Two upright side plates of a wheel unit are to be tied together at their ends. The part also hangs the unit on a pivot and carries a magnetic tape sensor, which steel close by would disturb. Heights are from the floor, widths from the middle.

- Side plates: 10 mm thick, centred at ±105, from 31 to 106 high. Each end has M5 threads at 38, 68 and 98, and 5 mm dowels at 53 and 83 whose spacing may be 0.07 mm out.
- Pivot: a bush 14 mm outside, barrel 11 mm, with a 20 mm flange on the inner side, centred at 122.
- Sensor: on the outer face, two M4 screws at ±70, height 37.5.

Load: 1 kN at the pivot, and 25 N m of tilt from each side plate. Keep 15 mm off the floor. 240 a year.

The sensor rules out steel, so I use 6061-T6 aluminium, 12 mm thick. That gives the bush's 11 mm barrel full support. The pivot's 1 kN on 14 × 11 mm is only 6.5 MPa. The outline is laser-cut, and all holes are then machined in one set-up, because pivot and dowels must agree.

The plate is 232 mm wide and starts 20 mm above the floor. Above the side plates it narrows to a 32 mm peak at 140 mm, with 11 mm of metal over the bush.

Two round dowel holes on each side would jam when the dowels' spacing is 0.07 mm out. So the upper dowel has a round hole and locates the side plate. The lower one has an upright slot, 6 mm long and 5.03 mm wide: it gives 0.5 mm each way in height but keeps the side plate plumb. The M5 screws pass through 5.5 mm holes, and the sensor's M4 holes are tapped.

The part in build123d (millimetres):

```python
"""End plate. Two of these join the side plates to a box, which hangs on a pivot at each end.

Drawn lying flat: x is the width from the middle, y the height from the floor, and the inner face lies at z = 0."""

from build123d import *

CLEAR = {3: 3.4, 4: 4.5, 5: 5.5, 6: 6.6, 8: 9, 10: 11, 12: 13.5}  # ISO 273 clearance holes
LEAD_IN = 0.5
SIDE_X = 100
SIDE_T = 10
SIDE_Z = (31, 106)
SIDE_END_HOLES = (38, 68, 98)
DOWEL_D = 5
DOWEL_AT = (53, 83)
DOWEL_SLOT = (DOWEL_D + 1, DOWEL_D + 0.03)  # the upper dowel locates a side plate; the lower, in this upright slot of the end plate, keeps it plumb
ROCKER_Z = 122
ROCKER_BUSH = (12, 14, 12, 20, 1)  # bore, outside, length, flange, its thickness
END_PLATE_W, END_PLATE_Z, END_PLATE_T, END_PLATE_PEAK = 232, (20, 140), 12, 32
TAPE_SENSOR, TAPE_SENSOR_Z, TAPE_SENSOR_HOLES = (160, 25, 25), 25, 140
END_PLATE_SCREWS, END_PLATE_SLOTS, END_PLATE_DOWELS = ([(side * (SIDE_X + SIDE_T / 2), z) for side in (1, -1) for z in heights] for heights in (SIDE_END_HOLES, DOWEL_AT[:1], DOWEL_AT[1:]))
TAPE_SENSOR_SCREWS = [(side * TAPE_SENSOR_HOLES / 2, TAPE_SENSOR_Z + TAPE_SENSOR[2] / 2) for side in (1, -1)]

x, (low, high) = END_PLATE_W / 2, END_PLATE_Z
with BuildPart() as plate:
    with BuildSketch() as outline:
        Polygon((-x, low), (x, low), (x, SIDE_Z[1]), (END_PLATE_PEAK / 2, high), (-END_PLATE_PEAK / 2, high), (-x, SIDE_Z[1]), align=None)
        fillet(outline.vertices(), 6)
    extrude(amount=END_PLATE_T)
    with BuildSketch():
        with Locations(*END_PLATE_SLOTS):
            SlotOverall(*DOWEL_SLOT, rotation=90)
    extrude(amount=END_PLATE_T, mode=Mode.SUBTRACT)
    with Locations(Location((0, ROCKER_Z, 0), (180, 0, 0))):
        CounterSinkHole(ROCKER_BUSH[1] / 2, ROCKER_BUSH[1] / 2 + LEAD_IN, counter_sink_angle=90)
    with Locations(*END_PLATE_SCREWS):
        Hole(CLEAR[5] / 2)
    with Locations(*END_PLATE_DOWELS):
        Hole(DOWEL_D / 2)
    with Locations(*TAPE_SENSOR_SCREWS):
        Hole(4 / 2)

result = plate.part
```
